Where an air clamp touches finished aluminium it must leave no mark, so a small replaceable-with-its-bolt tip sits in the head of the clamping bolt. The head has a round recess 8 mm across and 2 mm deep, measured up from its lower face, and after the tip is in, a steel lip 0.4 mm thick is closed over the mouth to a 7 mm opening. The tip presses with up to 337 N at standstill, meets coolant and 5 to 60 °C, and 3,000 are needed a year.

PTFE is soft, slippery and untouched by coolant, so it will not scratch aluminium. A piece this simple is turned from rod; 3,000 a year would not pay for a mould.

The tip is 7 mm across and 4 mm long: 2 mm in the recess and 2 mm out, which keeps the steel head off the work. A 7.8 mm collar, 1.6 mm high, lies under the closed lip and holds the tip in. The collar drops into the 8 mm recess with 0.1 mm all round, and the load goes straight to the recess floor.

A 0.3 mm radius on the working edge leaves a flat 6.4 mm across. At 337 N that is 10.5 MPa, which is high for PTFE. It may creep under long clamping at full pressure, so that has to be tested.

The part in build123d (millimetres):

```python
"""Contact pad. Its working face is z = 0; the lower face of the bolt's head is at z = 2, and the recess goes up from there."""

from build123d import *

EDGE = 0.3
PAD = 7
PAD_IN = 2
PAD_OUT = 2
PAD_COLLAR = 7.8
STAKE_H = 0.4
UP = (Align.CENTER, Align.CENTER, Align.MIN)

with BuildPart() as pad:
    Cylinder(PAD / 2, PAD_OUT + PAD_IN, align=UP)
    with Locations((0, 0, PAD_OUT + STAKE_H)):
        Cylinder(PAD_COLLAR / 2, PAD_IN - STAKE_H, align=UP)
    fillet(pad.edges().sort_by(Axis.Z)[0], EDGE)
    chamfer(pad.edges().sort_by(Axis.Z)[-1], EDGE)

result = pad.part
```
